Medicines ride in a locked drawer at the rear of a hospital cart. This part forms the drawer's visible front and its sides; floor and back are separate ABS panels. Heights are from the compartment's sill.

- The compartment is 486 mm wide; its side walls stop 116 mm short of the drawer's front, so the drawer's sides show. Near the drawer's back, screw heads stand 2.2 mm out of each wall.
- The tier above begins at 234 mm. The floor panel's underside is at 12.7 mm, on slides.
- Drawer length 344 mm.
- A 19 mm cam lock with 16 mm flats sits 168 mm right of the centre, at 179 mm height. Tugging the locked drawer puts 200 N on its cam.
- It opens by hand with nothing standing out, and carries 50 N of contents.
- Wiped daily. 20 a year.

Because the sides show, I want no joints at the front corners. One ABS sheet, laser-cut flat and bent hot over a form, gives front and both sides in a piece. ABS also bonds to the floor and back, and takes paint.

The sheet is 4 mm thick. The shell is 480 mm wide, 3 mm clear of each wall and 0.8 mm clear of the screw heads, with corners of 45 mm outside radius that wipe easily. It is 222 mm high and starts 4 mm above the sill, which leaves 8 mm below the tier above and 2.8 mm below the screw heads of the lock's keeper.

A notch in the top edge, 160 mm wide and 44 mm deep, serves as the pull. With nothing behind it, and a shell of 212 mm that leaves 18 mm above, it would be an opening 62 mm high into the locked drawer, and a hand could reach in and take packs out. Hence the height of 222 mm, and an ABS cup with floor, ends and back, bonded behind the notch. The cup is 190 mm wide and 40 mm deep, and reaches from 35 mm below the notch up to the shell's top edge. Fingers hook behind the face in it, and the 8 mm left above its back is too low for a hand. It is of the same 4 mm sheet: a strip bent hot gives ends and back, and the floor is bonded in. It ends 48 mm from the lock's centre, clear of the cam. I ask the designer of the drawer's back for 10 mm more height, so that it ends level with the sides. The lock's hole has flats, 16.4 mm apart, so the lock can't turn, and lies 56 mm from the notch. The 200 N tug on this face still has to be tested.

The part in build123d (millimetres):

```python
"""Drawer shell. Face and sides in one sheet, bent hot over a form, with a cup bonded behind the notch.

z = 0 is the shell's lower edge, 4 mm above the sill; Z_LOW, Z_DRAWER and LOCK_Z count from the ground.
The drawer opens toward +x, and its right is +y.
"""

import math
from build123d import *

Z_LOW = 370
FLOOR_LOW = 66
FACE, BACK = 366, 22
DRAWER_HALF, DRAWER_H, DRAWER_R, DRAWER_T, DRAWER_LIFT = 240, 222, 45, 4, 4
FINGER_Y, FINGER_W, FINGER_H, FINGER_R = 25, 160, 44, 18
CUP_W, CUP_DEPTH, CUP_DROP, CUP_R = 190, 40, 35, 12  # keeps hands that reach through the notch out of the drawer
LOCK_Y = 168
LOCK_Z = 615
Z = Vector(0, 0, 1)


def rounded_corner(before, corner, after, r):
    """Start, middle and end of the arc that rounds a corner."""
    a, b = (before - corner).normalized(), (after - corner).normalized()
    half = math.radians(a.get_angle(b)) / 2
    return corner + a * (r / math.tan(half)), corner + (a + b).normalized() * (r / math.sin(half) - r), corner + b * (r / math.tan(half))


def outline(points):
    """A face from corners (x, y) or (x, y, radius)."""
    if sum(p[0] * q[1] - q[0] * p[1] for p, q in zip(points, [*points[1:], points[0]])) < 0:
        points = points[::-1]
    spots = [Vector(p[0], p[1]) for p in points]
    corners = [rounded_corner(spots[k - 1], spots[k], spots[(k + 1) % len(spots)], p[2]) if len(p) > 2 and p[2] else (spots[k],) for k, p in enumerate(points)]
    edges = []
    for this, following in zip(corners, [*corners[1:], corners[0]]):
        if len(this) > 1:
            edges.append(Edge.make_three_point_arc(*this))
        if (this[-1] - following[0]).length > 1e-6:
            edges.append(Edge.make_line(this[-1], following[0]))
    return Face(Wire(edges))


def oblong(x0, x1, y0, y1, r=0):
    return outline([(x0, y0, r), (x1, y0, r), (x1, y1, r), (x0, y1, r)])


def bent(points, t, r):
    """The section of a sheet t thick along a centre line, with inside radius r at each bend."""
    spots, sides = [Vector(*p) for p in points], ([], [])
    ways = [(b - a).normalized() for a, b in zip(spots, spots[1:])]
    for k, spot in enumerate(spots):
        a, b = ways[max(k - 1, 0)], ways[min(k, len(ways) - 1)]
        mitre, left = Z.cross(a + b) / (1 + a.dot(b)), a.cross(b).Z
        for side, sign in zip(sides, (1, -1)):
            p = spot + mitre * (sign * t / 2)
            side.append((p.X, p.Y, 0 if abs(left) < 1e-6 else r if left * sign > 0 else r + t))
    return outline(sides[0] + sides[1][::-1])


def pad(face, plane, start, end, mode=Mode.ADD):
    """Extrudes a sketch on a plane from start to end along the plane's normal."""
    extrude(plane.offset(start) * face, end - start, dir=plane.z_dir, mode=mode)


def pocket(face, plane, start, end):
    pad(face, plane, start, end, Mode.SUBTRACT)


Z_DRAWER = Z_LOW + FLOOR_LOW + DRAWER_LIFT


def lock_section(d, flats):
    return Face(Wire.make_circle(d / 2)) & oblong(-flats / 2, flats / 2, -d, d)


def cup_plan(inset=0):
    """The cup's outline, from the back of the face inward."""
    front, half, r = FACE - DRAWER_T, CUP_W / 2 - inset, CUP_R - inset
    back = front - CUP_DEPTH + inset
    return outline([(front, FINGER_Y - half), (back, FINGER_Y - half, r), (back, FINGER_Y + half, r), (front, FINGER_Y + half)])


side, face, left, right = DRAWER_HALF - DRAWER_T / 2, FACE - DRAWER_T / 2, FINGER_Y - FINGER_W / 2, FINGER_Y + FINGER_W / 2
low, high = DRAWER_H - FINGER_H, DRAWER_H + 5
with BuildPart() as shell:
    pad(bent([(BACK, -side), (face, -side), (face, side), (BACK, side)], DRAWER_T, DRAWER_R - DRAWER_T), Plane.XY, 0, DRAWER_H)
    pocket(outline([(left - 12, high), (left - 12, DRAWER_H), (left, DRAWER_H, 10), (left, low, FINGER_R), (right, low, FINGER_R),
                    (right, DRAWER_H, 10), (right + 12, DRAWER_H), (right + 12, high)]), Plane.YZ, FACE - DRAWER_T, FACE)
    pocket(Pos(LOCK_Y, LOCK_Z - Z_DRAWER) * lock_section(19.4, 16.4), Plane.YZ, FACE - DRAWER_T, FACE)  # 19 mm cam lock, 16 across flats
    # The cup, open toward the notch and at the top
    pad(cup_plan(), Plane.XY, low - CUP_DROP, DRAWER_H)
    pocket(cup_plan(DRAWER_T), Plane.XY, low - CUP_DROP + DRAWER_T, high)

result = shell.part
```
